Joins a vacuum pump's pumping unit to its motor and carries the rest. Datum: shaft axis at the front face; x right, y up, depth backwards, mm.
- Pumping unit, front: M6 at (±34,4), (±32,−21); 5 mm dowels at (±34,−9); vacuum port 8.5 at (35,20); air port 4 at (−28,23).
- Oil case, front: M4 at (±54,83), (±50,−48); flange 124 wide, y −55 to 95.
- Shaft seal 30 x 7, fed by sump oil; pump shaft ends 22 deep.
- Motor, rear: spigot 80, four M5 on a 100 circle at 45°, shaft 23 long, 13 between shaft ends; fan blows forwards.
- Coupling on the shaft ends: 30 across, 11 to 46 deep; set screw of its front hub from below, 16.5 deep.
- Top: inlet M14 x 1.5 at x 35, depth 11, over valve pocket 12.5 x 28; air valve M6 at x −28, depth 11.5.
- Handle: M5 at x ±19, depths 29.5 and 51.5, y 92; 260 N upwards.
- Base: M5 at x ±17, depths 22 and 48, y −56.
- M4 earth screw, rear.
- 20,000 yearly.

The shaft ends set the length: 22 + 13 + 23 = 58 mm. Between a 5 mm front plate and the motor runs a round bell with walls of about 3 to 5 mm, so the coupling turns inside the load path.

At 20,000 a year a die casting in A380 pays. It brings the bell, the screw bosses and the vacuum passage in one shot, with side cores for that passage and for the top 17 mm of the air passage. The other 54.5 mm of the air passage are drilled. Only seats, threads and bores are milled. Thick places are cored out.

Five fins a side stand in the motor's air. Ribs under the top and bottom seats give the M5 threads their depth, and the handle's 260 N goes through them into the front plate and the walls that stand on the bell.

A channel 1.5 mm deep in the front face leads sump oil to the shaft seal. The two ports get O-ring grooves 1.15 mm deep, which squeeze a 1.5 mm cord by 23%. With the base off, an 8 mm hole underneath lets a hex key reach the coupling.

CAD program (CadQuery, mm):

```python
"""Centre bracket. z points forwards from the front face, so a place 10 mm deep lies at z = -10."""

import math
import cadquery as cq

PITCH = {3: 0.5, 4: 0.7, 5: 0.8, 6: 1, 10: 1, 12: 1, 14: 1.5, 24: 1.5}  # fine from M10 on
CORD, GLAND = 1.5, 1.15  # O-rings and the depth of their seats: 23% squeeze
CAST_STOCK = 0.5
FLANGE_TOP, FLANGE_SIDE = 95, [(56.5, -55), (62, 40), (61, 89.5)]
CASE_SCREW, CASE_SCREWS = 4, [(-54, 83), (54, 83), (50, -48), (-50, -48)]
FIN_PITCH = 11.2
FIN_ROOT = 3.7
BRACKET_L, BRACKET_PLATE, BELL_D, CHANNEL = 58, 5, 87, 1.5
BELL_FINS, BELL_FIN_REACH = 5, 55  # a side, in the air that leaves the motor's fins
TOWER = [(32, 93.5), (45, 82), (35, 25)]
TOWER_ROOM = [(30.5, 89.5), (41, 80.5), (31.5, 25)]
DECK, SOLE = 92, -56  # milled seats of handle and base
INLET_X, INLET_Z, INLET_Y, BLOCK_X, BLOCK_L, TETHER_X = 35, -11, 95.5, 53.5, 23, 48
BALLAST_X, BALLAST_Z, BALLAST_Y = -28, -11.5, 93.5
BALLAST_COLUMN = {9.5: [(-4, 8), (-3.5, 19), (3, 19.5), (3, 59), (-11, 59), (-6, 28), (-12, 8)], 11.5: [(4.5, 57), (4.5, 75), (10, 75), (10, DECK), (-4.5, DECK), (-4.5, 57)]}  # depth: outline
HEAVY_SPOTS = [(-20.5, 82.8, 13), (22, 83.5, 15), (-29.5, 82.5, 6), (-34.5, 34, 20), (31, 34, 4.5), (31, 43, 4.5), (-34.2, 45, 11), (-34.5, 54, 12), (-35, -35, 20), (35, -35, 20)]  # cored out
SUCTION, SUCTION_D, SUCTION_RING = (INLET_X, 20), 8.5, 12
BLEED, BLEED_D, BLEED_RING = (BALLAST_X, 23), 3, 6  # gas ballast passage
VALVE_DEPTH, BALL_DEPTH = 28, 32
SUCTION_L, BLEED_L = INLET_Y - SUCTION[1] + 4.5, BALLAST_Y - BLEED[1] + 1
TAP_DEPTH, BOLT_DEPTH = 11.5, 14  # of blind threads
SEAL_D = 30
SEAL_SEAT = CHANNEL + 7.3
SEAL_BACK = 1.5
HANDLE_X, HANDLE_YS, BASE_X, BASE_YS = 19, (29.5, 51.5), 17, (22, 48)  # screws
HANDLE_TAPS = [(x, DECK, -y) for x in (-HANDLE_X, HANDLE_X) for y in HANDLE_YS]
BOND_TAP = -14, 60, -BRACKET_L  # for the bonding lead
BASE_TAPS = [(x, SOLE, -y) for x in (-BASE_X, BASE_X) for y in BASE_YS]
JOURNAL = 17
BOLTS, TIES = [(-34, 4), (34, 4), (32, -21), (-32, -21)], [(-34, -9), (34, -9)]
DOWEL_D = 5
DOWEL_IN = 7
DOWEL_TIGHT = 4.98
SPIGOT = 80
SPIGOT_L = 3
MOTOR_CIRCLE = 100
SHAFT_L = 23
MOTOR_SCREWS = [(MOTOR_CIRCLE / 2 * math.cos(a), MOTOR_CIRCLE / 2 * math.sin(a)) for a in map(math.radians, range(45, 360, 90))]
HUB_L = 11
HUB_GAP = 13
SHAFT_END = SHAFT_L + HUB_GAP - BRACKET_L  # of the pump
KEY_Z = SHAFT_END + HUB_L / 2
BODY_STUD = (14, 12)
THIN_RING, THIN_CORD, THIN_GLAND = 7, 1, 0.75
VALVE_D = 12.5
KNOB_D = 11
KNOB_STUD = (6, 16.5)
KNOB_NECK = 4.5
KNOB_SEAT = THIN_RING + 2 * THIN_CORD, THIN_GLAND  # for the O-ring that the head shuts on
KNOB_SLEEVE = KNOB_NECK + 2 * GLAND, 10.5  # the stem's O-ring drags in it and keeps the setting


def mirrored(half):
    return [*[(-x, y) for x, y in half], *reversed(half)]


def rounded(wire, radius):
    face = cq.Face.makeFromWires(wire)
    return face.fillet2D(radius, face.Vertices()).outerWire()


def outline(points, radius):
    return rounded(cq.Wire.makePolygon([cq.Vector(*p) for p in points], close=True), radius)


def drafted(wire, z, height, draft):
    inset = abs(height) * math.tan(math.radians(draft))
    start = wire.moved(cq.Location((0, 0, z)))
    end = wire.offset2D(-inset, "intersection")[0].moved(cq.Location((0, 0, z + height)))
    return cq.Workplane(obj=cq.Solid.makeLoft([start, end], True))


def pad(x0, x1, y0, y1, z, height, radius, draft):
    return drafted(outline([(x0, y0), (x1, y0), (x1, y1), (x0, y1)], radius), z, height, draft)


def bosses(places, z, d, height, draft=1.5):
    tip = d / 2 - abs(height) * math.tan(math.radians(draft))
    cone = cq.Solid.makeCone(d / 2, tip, abs(height), cq.Vector(0, 0, 0), cq.Vector(0, 0, height))
    return cq.Workplane("XY").newObject([cone.moved(cq.Location((x, y, z))) for x, y in places])


def holes(places, d, depth, way=(0, 0, -1)):
    return cq.Workplane("XY").newObject([cq.Solid.makeCylinder(d / 2, depth, cq.Vector(*p), cq.Vector(*way)) for p in places])


def tapped(places, d, depth, way=(0, 0, -1)):
    return holes(places, d, depth, way).add(holes(places, d - PITCH[d], depth + 2 * PITCH[d], way))


def flange():
    (x0, y0), (xm, ym), (x1, y1) = FLANGE_SIDE
    edge = (
        cq.Workplane("XY")
        .moveTo(x0, y0)
        .threePointArc((xm, ym), (x1, y1))
        .threePointArc((0, FLANGE_TOP), (-x1, y1))
        .threePointArc((-xm, ym), (-x0, y0))
        .close()
    )
    return rounded(edge.val(), 5)


def inlet_core():
    start, way = SUCTION[1] - 3, cq.Vector(0, 1, 0)
    step = INLET_Y - VALVE_DEPTH - SUCTION[1] + 3 + CAST_STOCK
    narrow = cq.Solid.makeCone(SUCTION_D / 2 - 1.3, SUCTION_D / 2 - 0.2, step, cq.Vector(INLET_X, start, INLET_Z), way)
    wide = cq.Solid.makeCone(VALVE_D / 2 - 0.9, VALVE_D / 2 + 0.2, 55, cq.Vector(INLET_X, start + step, INLET_Z), way)
    return cq.Workplane(obj=narrow).union(cq.Workplane(obj=wide))


def ballast_core():
    return cq.Workplane(obj=cq.Solid.makeCone(1.8, 3.3, 44, cq.Vector(BALLAST_X, BALLAST_Y - 17, BALLAST_Z), cq.Vector(0, 1, 0)))


def bracket_casting():
    deep = BRACKET_L + CAST_STOCK - BRACKET_PLATE
    bracket = (
        drafted(flange(), CAST_STOCK, -BRACKET_PLATE - CAST_STOCK, 2)
        .union(drafted(outline(mirrored(TOWER), 4), -BRACKET_PLATE, -deep, 1))
        .cut(drafted(outline(mirrored(TOWER_ROOM), 3), -BRACKET_PLATE - deep, deep, 1.3))
        .union(bosses([(0, 0)], -BRACKET_PLATE, BELL_D, -deep, 1))
    )
    for i in range(BELL_FINS):
        y = (i - (BELL_FINS - 1) / 2) * FIN_PITCH
        bracket = bracket.union(pad(-BELL_FIN_REACH, BELL_FIN_REACH, y - FIN_ROOT / 2, y + FIN_ROOT / 2, -BRACKET_PLATE, 3 - deep, 1.6, 0.8))
    slot = cq.Workplane("XY").slot2D(8 + 9.8, 9.8).val()
    lug = drafted(slot, -BRACKET_PLATE, -deep, 0.7).translate((MOTOR_CIRCLE / 2 - 4, 0, 0))
    for angle in range(45, 360, 90):  # lugs for the motor
        bracket = bracket.union(lug.rotate((0, 0, 0), (0, 0, 1), angle))
    for side in (-1, 1):  # ribs for the screws of handle and base
        bracket = bracket.union(pad(side * HANDLE_X - 5, side * HANDLE_X + 5, DECK - 17, DECK, -BRACKET_PLATE, -deep, 2, 1))
        bracket = bracket.union(pad(side * BASE_X - 4.7, side * BASE_X + 4.7, SOLE - 1.5, -33, CAST_STOCK, -BRACKET_L - 2 * CAST_STOCK, 2, 0.7))
    bracket = (
        bracket.union(pad(BOND_TAP[0] - 4.5, BOND_TAP[0] + 4.5, 33, BOND_TAP[1] + 5, -BRACKET_PLATE, -deep, 2, 0.7))
        .cut(bosses([(0, 0)], -BRACKET_PLATE - deep, SPIGOT - 2 * CAST_STOCK, deep, 1.3))
        .union(pad(INLET_X - 9, INLET_X + 9, SUCTION[1] - 7.5, INLET_Y - VALVE_DEPTH, CAST_STOCK, INLET_Z - 9, 1.5, 1.5))  # suction column
        .union(pad(INLET_X - 11.5, INLET_X + 11.5, INLET_Y - VALVE_DEPTH - 4, INLET_Y + 1, CAST_STOCK, 4 - BLOCK_L, 1.5, 1.5))
        .union(pad(INLET_X - 7, INLET_X + 7, INLET_Y - VALVE_DEPTH - 3, DECK, -BRACKET_PLATE, BRACKET_PLATE + 1 - BLOCK_L, 1.5, 1.5))
        .union(pad(INLET_X - 8, BLOCK_X, 87, INLET_Y + 1, CAST_STOCK, -BLOCK_L, 1, 1.5))
        .union(pad(HANDLE_X, INLET_X, DECK - 17.5, DECK, -BRACKET_PLATE, BRACKET_PLATE + 5 - BLOCK_L, 1, 1.5))
    )
    for depth, points in BALLAST_COLUMN.items():
        bracket = bracket.union(drafted(outline(points, 1.5), -BRACKET_PLATE, -depth, 2).translate((BALLAST_X, 0, 0)))
    bracket = bracket.union(pad(BALLAST_X - 6, BALLAST_X + 6, DECK - 16, BALLAST_Y + 1, CAST_STOCK, BALLAST_Z - 6.5, 1, 1.5))
    bracket = bracket.union(bosses([(0, 0)], -BRACKET_PLATE, SEAL_D + 8, BRACKET_PLATE - SEAL_SEAT - SEAL_BACK, 3))
    rim = BELL_D / 2 - 1
    corner = math.sqrt(rim**2 - 6**2)
    for x, y in BOLTS:  # bosses for the cartridge bolts run out into the bell
        r = math.hypot(x, y)
        boss = (
            cq.Workplane("XY")
            .moveTo(r, -6)
            .lineTo(corner, -6)
            .threePointArc((rim, 0), (corner, 6))
            .lineTo(r, 6)
            .threePointArc((r - 6, 0), (r, -6))
            .close()
        )
        angle = math.degrees(math.atan2(y, x))
        bracket = bracket.union(drafted(boss.val(), -BRACKET_PLATE, -14.5, 1.5).rotate((0, 0, 0), (0, 0, 1), angle))
    bracket = (
        bracket.union(bosses(TIES, -BRACKET_PLATE, 10, -6, 3))
        .union(bosses(CASE_SCREWS, -BRACKET_PLATE, 9.5, -6, 3))
        .cut(pad(-19, 19, -43, 80, CAST_STOCK, -CHANNEL - CAST_STOCK, 5, 10))  # lets oil reach the seal and the drive journal
        .cut(bosses([(0, 0)], 0, SEAL_D - 0.6, CAST_STOCK - SEAL_SEAT, 3))
        .cut(bosses([(0, 0)], 0, JOURNAL + 6, -12, 3))
    )
    for x, y, depth in HEAVY_SPOTS:
        bracket = bracket.cut(bosses([(x, y)], CAST_STOCK, 6.5, -depth, 2.5))
    return (
        bracket.cut(bosses(BOLTS, CAST_STOCK, 4.7, -15, 2.5))
        .cut(bosses(MOTOR_SCREWS, -BRACKET_L - CAST_STOCK, 4, 11, 2.5))
        .cut(bosses(TIES, CAST_STOCK, 4, -DOWEL_IN, 3))
        .cut(bosses([BLEED], CAST_STOCK, BLEED_D, -7, 3))
        .cut(bosses([SUCTION], CAST_STOCK, SUCTION_D - 1, INLET_Z, 2.5))
        .cut(inlet_core())
        .cut(ballast_core())
    )


down, up = (0, -1, 0), (0, 1, 0)
milled = cq.Workplane("XY").box(140, INLET_Y - SOLE, BRACKET_L, centered=False).translate((-70, SOLE, -BRACKET_L))
above_deck = cq.Workplane("XY").box(100, 100 - DECK, BRACKET_L, centered=False).translate((-50, DECK, -BLOCK_L - BRACKET_L))
bracket = (
    bracket_casting()
    .intersect(milled)  # milled faces
    .cut(above_deck)
    .cut(holes(CASE_SCREWS, CASE_SCREW, 12))
    .cut(tapped(BOLTS, 6, BOLT_DEPTH))
    .cut(holes(TIES, DOWEL_TIGHT, DOWEL_IN))
    .cut(holes(TIES, DOWEL_D - 0.2, DOWEL_IN + 1))
    .cut(holes([(0, 0)], SEAL_D, SEAL_SEAT))
    .cut(bosses([(0, 0)], -CHANNEL, SEAL_D + 1, -2, 30))  # lead-in
)
for port, d, bore, depth in ((SUCTION, SUCTION_D - 0.5, SUCTION_RING, -INLET_Z), (BLEED, BLEED_D + 0.5, BLEED_RING, -BALLAST_Z)):
    seat = cq.Workplane("XY", origin=(*port, -GLAND)).circle((bore + CORD + 2) / 2).circle((bore + CORD - 2) / 2).extrude(GLAND)
    bracket = bracket.cut(holes([port], d, depth)).cut(seat)
bracket = (
    bracket.cut(holes([(0, 0, -BRACKET_L)], SPIGOT, SPIGOT_L + 1, (0, 0, 1)))
    .cut(tapped([(x, y, -BRACKET_L) for x, y in MOTOR_SCREWS], 5, TAP_DEPTH, (0, 0, 1)))
    .cut(tapped([BOND_TAP], 4, TAP_DEPTH, (0, 0, 1)))
)
inlet = [(INLET_X, INLET_Y, INLET_Z)]
for d, depth in ((BODY_STUD[0], BODY_STUD[1] + 2), (VALVE_D, VALVE_DEPTH), (SUCTION_D, SUCTION_L)):
    bracket = bracket.cut(holes(inlet, d, depth, down))
bracket = bracket.cut(holes([(TETHER_X, INLET_Y, INLET_Z)], 3, 4, down))
ballast = [(BALLAST_X, BALLAST_Y, BALLAST_Z)]
bracket = bracket.cut(holes(ballast, KNOB_D + 1, 3, up))
for d, depth in (KNOB_SEAT, KNOB_SLEEVE, (KNOB_STUD[0], KNOB_STUD[1] + 2), (KNOB_STUD[0] - 1, BALL_DEPTH), (BLEED_D, BLEED_L)):
    bracket = bracket.cut(holes(ballast, d, depth, down))
bracket = (
    bracket.cut(tapped(HANDLE_TAPS, 5, TAP_DEPTH, down))
    .cut(tapped(BASE_TAPS, 5, TAP_DEPTH, up))
    .cut(holes([(0, SOLE, KEY_Z)], 8, 20, up))  # reaches the hub's set screw and drains the bell
)

result = bracket
```
